Some models drive two long links and two short ones from a single servo. This lever serves them.

- Link points for 1 mm wires: on two opposite sides between 10 and 15 mm from the axis, and square to those at about 7 mm.
- Fits a steel spline of 25 teeth, module 0.18, 30°, 4.95 mm over the tips, 4.16 at the roots and 3 mm long; the grooves fade out over the bottom 0.7 mm, where the case begins.
- Held by an M2.5 x 4 screw with a 5 x 1.7 head, in a thread that starts at the shaft's tip and is 3.6 deep.
- Any one link may take the full 0.74 N m.
- It must push on by hand and sit without play.

One goes with each servo, 3,000 a year.

The short arms decide the thickness. A link at 7.3 mm pulls with 0.74 N m / 7.3 mm = 101 N, and the arm is only 4 mm wide. At its root 1.7 mm of thickness would see 82 MPa; 2.3 mm brings that to 61. So the middle of the cross is 0.6 mm thicker, out to a radius of 8.3 on the long arms and over the whole of the short ones. Beyond that the long arms drop to 1.7 mm, since the moment falls toward their tips. Their holes are at 10, 12.3 and 14.7 mm.

The four corners where the short arms meet the middle have a radius of 1 mm, because the 61 MPa falls just there. A sharp corner, which moulds at about 0.1 mm, would raise it some three times, past the 110 MPa or so at which PA6-GF30 breaks once it has taken up moisture. The 1 mm keeps the peak under 90 MPa. All the link holes are 1.1 mm, since a hole of the wire's own 1 mm would leave it no play to turn.

The material is PA6-GF30, injection moulded, with a socket 0.02 mm under the spline's size so that it grips. The screw's head sits in a recess that goes down through the thicker middle. That keeps 1.2 mm of nylon under it and 2.8 mm of screw in the thread.

The model, in CadQuery:

```python
"""Long cross horn."""

from math import acos, cos, pi, radians, sin, tan
import cadquery as cq

SPLINE_TEETH, SPLINE_MODULE, SPLINE_ANGLE, SPLINE_FORM = 25, 0.18, 30, (1, 1.2)
SPLINE_D = 4.95
HORN_H, HORN_HUB_D, HORN_ARM_T, HORN_EDGE, HORN_DRAFT = 4.5, 7.6, 1.7, 0.4, 1
SOCKET_DEPTH, SOCKET_GRIP = 2.7, 0.02  # the socket is this much smaller than the spline, and pushes on without play
HORN_BORE, RECESS_D, RECESS_DEPTH, LINK_HOLE = 2.7, 5.4, 0.6, 1.1  # a 1 mm wire turns freely in the link holes
LONG_ARM, LONG_HOLES = (17, 2.3), (10, 12.3, 14.7)
SHORT_ARM, SHORT_HOLES = (9.4, 2), (7.3,)
ARM_BLEND = 1  # where the short arms' sides run into the middle, and the stress is highest
PAD_R, PAD_H = 8.3, 0.6  # the long cross is thicker in the middle


def polar(r, angle):
    return r * cos(angle), r * sin(angle)


def tooth_circles(module, teeth, shift, form):
    """The radii of root and tip."""
    addendum, dedendum = form
    return module * (teeth / 2 + shift - dedendum), module * (teeth / 2 + shift + addendum)


def toothed(module, teeth, shift, form, pressure, grown=0.0):
    """An involute outline with a tooth on +X and one full radius in each root; grown moves it outward all round."""
    alpha = radians(pressure)
    base = module * teeth / 2 * cos(alpha)
    root, tip = (r + grown for r in tooth_circles(module, teeth, shift, form))
    thick = module * (pi / 2 + 2 * shift * tan(alpha)) + 2 * grown / cos(alpha)

    def roll(r):
        return acos(min(base / r, 1))

    def half(r):
        return thick / (module * teeth) + tan(alpha) - alpha - tan(roll(r)) + roll(r)

    foot = root
    for _ in range(30):  # finds where the root's radius runs into the flank
        gap = pi / teeth - half(foot)
        foot += root - foot * (cos(roll(foot)) - sin(gap)) / cos(roll(foot) + gap)
    radii = [foot + (tip - foot) * t for t in (0, 0.1, 0.3, 0.6, 1)]

    plan = cq.Workplane("XY").moveTo(*polar(foot, -half(foot)))
    for k in range(teeth):
        middle, following = 2 * pi * k / teeth, 2 * pi * (k + 1) / teeth
        rising = [polar(r, middle - half(r)) for r in radii]
        falling = [polar(r, middle + half(r)) for r in reversed(radii)]
        plan = (
            plan.spline(rising[1:], includeCurrent=True)
            .threePointArc(polar(tip, middle), falling[0])
            .spline(falling[1:], includeCurrent=True)
            .threePointArc(polar(root, middle + pi / teeth), polar(foot, following - half(foot)))
        )
    return plan.close()


SPLINE_SHIFT = (SPLINE_D / SPLINE_MODULE - SPLINE_TEETH) / 2 - SPLINE_FORM[0]

parting, top = HORN_H - HORN_ARM_T, HORN_H + PAD_H
hub_r = HORN_HUB_D / 2

# The long arms taper from the hub's circle to their tips
reach, tip_r = LONG_ARM
lean = acos((hub_r - tip_r) / (reach - tip_r))
x1, y1 = polar(tip_r, lean)
x1 += reach - tip_r
peak = hub_r / sin(lean)
long_arms = (
    cq.Workplane("XY", origin=(0, 0, parting))
    .moveTo(0, peak)
    .lineTo(x1, y1)
    .threePointArc((reach, 0), (x1, -y1))
    .lineTo(0, -peak)
    .lineTo(-x1, -y1)
    .threePointArc((-reach, 0), (-x1, y1))
    .close()
    .extrude(top - parting)
)
short_arms = (
    cq.Workplane("XY", origin=(0, 0, parting))
    .slot2D(2 * SHORT_ARM[0], 2 * SHORT_ARM[1], 90)
    .extrude(top - parting)
)
part = (
    long_arms.union(short_arms)
    .edges("|Z")
    .edges(cq.selectors.BoxSelector((-hub_r, -hub_r, 0), (hub_r, hub_r, top)))
    .fillet(ARM_BLEND)
    .faces(">Z")
    .edges()
    .fillet(HORN_EDGE)
)

# The long arms are thinner outside the pad
outside = (
    cq.Workplane("XY", origin=(0, 0, HORN_H))
    .pushPoints([(-2 * PAD_R, 0), (2 * PAD_R, 0)])
    .rect(3 * PAD_R, HORN_HUB_D)
    .extrude(PAD_H)
    .cut(cq.Workplane("XY", origin=(0, 0, HORN_H)).circle(PAD_R).extrude(PAD_H))
)
part = part.cut(outside)

# Hub
hub = cq.Solid.makeCone(hub_r - parting * tan(radians(HORN_DRAFT)), hub_r, parting)
part = part.union(cq.Workplane(obj=hub)).faces("<Z").edges().fillet(HORN_EDGE)

# Socket and its lead-in
socket = toothed(
    SPLINE_MODULE, SPLINE_TEETH, SPLINE_SHIFT, SPLINE_FORM, SPLINE_ANGLE, grown=-SOCKET_GRIP / 2
).extrude(SOCKET_DEPTH)
lead = cq.Solid.makeCone(SPLINE_D / 2 + 0.1, SPLINE_D / 2 - 0.5, 0.6)
part = part.cut(socket).cut(cq.Workplane(obj=lead))

# Screw hole and link holes
links = [(side * r, 0) for side in (1, -1) for r in LONG_HOLES]
links += [(0, side * r) for side in (1, -1) for r in SHORT_HOLES]
result = (
    part.copyWorkplane(cq.Workplane("XY", origin=(0, 0, top)))
    .pushPoints([(0, 0)])
    .cboreHole(HORN_BORE, RECESS_D, PAD_H + RECESS_DEPTH)
    .pushPoints(links)
    .hole(LINK_HOLE)
)
```
